As its piston moves out, an air cylinder pushes up to 0.33 litres of air a second out of its spring room, and draws it back on the return. This plug closes the vent port and carries the filter. It seats on a flat 14.9 mm wide, the datum. The port has a parallel Rp 1/8 thread (9.728 mm, 28 per inch) with 4.7 mm of full thread and a floor 8 mm down, where a 3 mm hole brings the air. A mounting plate may stand 7.5 mm from the port's centre. On the outside the plug receives a round cup, 9.9 mm across and 2.8 mm high, that holds the filter and must stay in for life. Fitters turn the plug by hand; 20,000 are needed each year.

The plug sees almost no pressure, so moulded acetal is enough. Two slides form the shank, and the thread is chased afterwards, running out into an 8.4 mm relief under the head.

The shank is 5.2 mm long and parallel, so the head seats squarely on the flat. At 13 mm across, the head stays on that flat and 1 mm clear of the plate. Ten scallops give the fingers a grip; they stop above a plain 1 mm rim.

The pocket is 10 mm wide at its mouth, which centres the cup. Over its lowest 1 mm it narrows to 9.6 mm, 0.3 mm less than the cup, and this band melts when the cup is welded in by ultrasound. The 5.5 mm air way has more than three times the area of the 3 mm hole, so it doesn't throttle the flow.

The model, in OpenSCAD:

```openscad
// Vent body. Z = 0 is the face that seats on the flat round the port.

$fn = 96;
eps = 0.01;

EDGE = 0.2;  // broken edges
// lead-in chamfers, on thick and on thin walls
LEAD = 0.5;
SMALL_LEAD = 0.3;
DRAFT = 0.6;  // degrees, on mouldings
PORT_D = 9.728;
VENT_THREAD_L = 4.7;  // full thread in the front port, which only takes the vent plug
VENT_D = 13;
VENT_H = 4.5;
VENT_RIM = 1;
SCALLOPS = 10;
SCALLOP_R = 2;
SCALLOP_DEPTH = 0.55;
SCALLOP_FOOT_R = 0.8;
VENT_SHANK_L = VENT_THREAD_L + LEAD;
VENT_BORE = 5.5;
// the thread is chased after moulding and runs out here
VENT_RELIEF_D = 8.4;
VENT_RELIEF_W = 1.9;
GRILLE_D = 10;
GRILLE_T = 0.8;
SEAM = 0.15;  // each side of the ring round the grille
GRILLE_PLAY = 0.1;  // in the pocket's mouth, which centres it
// oversize and height of the band that melts in the weld, drawn as moulded
SHEAR = 0.3;
SHEAR_H = 1;
FILTER_T = 2;
GRILLE_H = GRILLE_T + FILTER_T;
GRILLE_OUT_D = GRILLE_D - GRILLE_PLAY;
SHEAR_D = GRILLE_OUT_D - SHEAR;

floor_z = VENT_H - GRILLE_H;
top_d = VENT_D - 2 * slope(VENT_H, DRAFT);
foot_r = SCALLOP_R - slope(VENT_H - VENT_RIM, DRAFT);

function slope(length, degrees) = length * tan(degrees);

function unit(v) = v / norm(v);

// The arc of radius r that rounds corner b, on the way from a to c.
function fillet(a, b, c, r) =
    let (
        u = unit(a - b),
        v = unit(c - b),
        half = acos(u * v) / 2,
        centre = b + unit(u + v) * r / sin(half),
        start = b + u * r / tan(half) - centre,
        from = atan2(start.y, start.x),
        sweep = -sign(cross(u, v)) * (180 - 2 * half),
        steps = $fn / 4
    )
    [for (i = [0:steps]) centre + r * [cos(from + sweep * i / steps), sin(from + sweep * i / steps)]];

// Revolves a half section about Z, from its corners [diameter, z] or [diameter, z, fillet radius].
module revolve(corners) {
    n = len(corners);
    points = [for (c = corners) [c[0] / 2, c[1]]];
    rotate_extrude()
        polygon([
            for (i = [0:n - 1])
                each len(corners[i]) == 2
                    ? [points[i]]
                    : fillet(points[(i + n - 1) % n], points[i], points[(i + 1) % n], corners[i][2])
        ]);
}

module scallop() {
    h = VENT_H - VENT_RIM + eps;
    revolve([
        [0, 0],
        [2 * foot_r, 0, SCALLOP_FOOT_R],
        [2 * (foot_r + slope(h, DRAFT)), h],
        [0, h]
    ]);
}

module body() {
    revolve([
        // Shank, with the thread relief under the head
        [PORT_D - 2 * LEAD, -VENT_SHANK_L],
        [PORT_D, -VENT_SHANK_L + LEAD],
        [PORT_D, -VENT_RELIEF_W],
        [VENT_RELIEF_D, -VENT_RELIEF_W, SMALL_LEAD],
        [VENT_RELIEF_D, 0, SMALL_LEAD],
        // Head
        [VENT_D, 0],
        [top_d, VENT_H, EDGE],
        // Pocket for the grille and the air way down the shank
        [GRILLE_D + 2 * SEAM, VENT_H],
        [GRILLE_D, VENT_H - SEAM],
        [GRILLE_D, floor_z + SHEAR_H + LEAD],
        [SHEAR_D, floor_z + SHEAR_H],
        [SHEAR_D, floor_z, SMALL_LEAD],
        [VENT_BORE, floor_z],
        [VENT_BORE + 2 * slope(floor_z + VENT_SHANK_L, DRAFT), -VENT_SHANK_L]
    ]);
}

difference() {
    body();
    // Finger scallops, down to a plain rim
    for (i = [0:SCALLOPS - 1])
        rotate([0, 0, (i + 0.5) * 360 / SCALLOPS])
            translate([VENT_D / 2 - SCALLOP_DEPTH + SCALLOP_R, 0, VENT_RIM])
                scallop();
}
```
